Liquid from broken tubes must be held back up to 40 mm deep in a centrifuge's bowl, round a cover in its middle. This ring keeps it from running under the cover. It also has to stop the motor, which sways on rubber mounts.

The datum is the motor's axis and the upper face of the bowl's floor, in mm.
- Below: bowl and guard floor, 4 thick together, both with a 168 hole.
- Above: the cover's flange, flat from radius 87 to 102, held by four M3 screws at radius 94, at 45, 135, 225 and 315 degrees. The spill covers their heads, which nylon washers seal.
- Inside: the motor's case, 150 across, runs up through the hole to a height of 18, where it clears the cover's wall by 5.5. The rotor's hub touches at 8 of sway, so the motor must be caught well before. Cooling air rises past it.

Expect air at 50 C and disinfectant. 150 a year.

One silicone moulding does both jobs. Silicone stands the warmth and the disinfectant, and is soft enough to catch a motor without a knock. A two-part ring mould is cheap enough for 150 a year.

The flange is 2 mm thick and reaches out to the cover's edge at radius 102. A bead 0.6 mm high runs round it between radius 99 and 101. It lies outside the screws, so liquid that creeps under the cover's edge is stopped before it reaches them. The cover squeezes it flat.

The collar is 5 mm thick and lines the 168 mm hole. That leaves 4 mm round the motor: half the hub's clearance, and still a gap for the air. It reaches 6 mm down, 2 mm past the sheets, so the motor never meets the edges of their holes. A bevel on its lower outer corner guides it into the hole.

The cover's wall is nearer to the motor than the hub's 8 mm suggest. The motor tilts as it sways, so once the collar is squeezed by about 1 mm, the top of the case knocks on the cover; the hub is still clear then. A run with the worst unbalance must show whether it comes to that. If it does, the mould's core is turned down for a bore of 156 mm, which lets the collar give 2 mm and leaves 3 mm for the air.

CAD program (CadQuery, mm):

```python
"""Cover gasket. The cover squeezes its bead, and so dams a spill 40 deep; its collar lines the floor's hole and stops the motor's sway."""

import math
import cadquery as cq

MOTOR_HOLE = 168
DIAGONALS = (45, 135, 225, 315)
COVER_FLANGE = 102
COVER_SCREW_R = 94
SEAL_T, SEAL_BEAD, SEAL_COLLAR, SWAY_STOP = 2, 0.6, 6, 4  # the motor meets the collar before the hub (8 clear) meets the cover or a bucket (9.5) the bowl
MOTOR_D = 150
CLEAR = {3: 3.4, 4: 4.5, 5: 5.5, 6: 6.6, 8: 9}


def polar(r, angle):
    return r * math.cos(math.radians(angle)), r * math.sin(math.radians(angle))


COVER_SCREWS = [polar(COVER_SCREW_R, a) for a in DIAGONALS]
SEAL_IN, SEAL_FOOT = MOTOR_D / 2 + SWAY_STOP, MOTOR_HOLE / 2
SEAL_SECTION = [(SEAL_IN, -SEAL_COLLAR), (SEAL_FOOT - 1, -SEAL_COLLAR), (SEAL_FOOT, 2 - SEAL_COLLAR), (SEAL_FOOT, 0), (COVER_FLANGE, 0), (COVER_FLANGE, SEAL_T), (COVER_FLANGE - 1.2, SEAL_T),
                (COVER_FLANGE - 1.8, SEAL_T + SEAL_BEAD), (COVER_FLANGE - 2.4, SEAL_T + SEAL_BEAD), (COVER_FLANGE - 3, SEAL_T), (SEAL_IN, SEAL_T)]

gasket = (
    cq.Workplane("XZ")
    .polyline(SEAL_SECTION)
    .close()
    .revolve(360, (0, 0, 0), (0, 1, 0))
    .copyWorkplane(cq.Workplane("XY", origin=(0, 0, SEAL_T)))
    .pushPoints(COVER_SCREWS)
    .hole(CLEAR[3], SEAL_T)
)

result = gasket
```
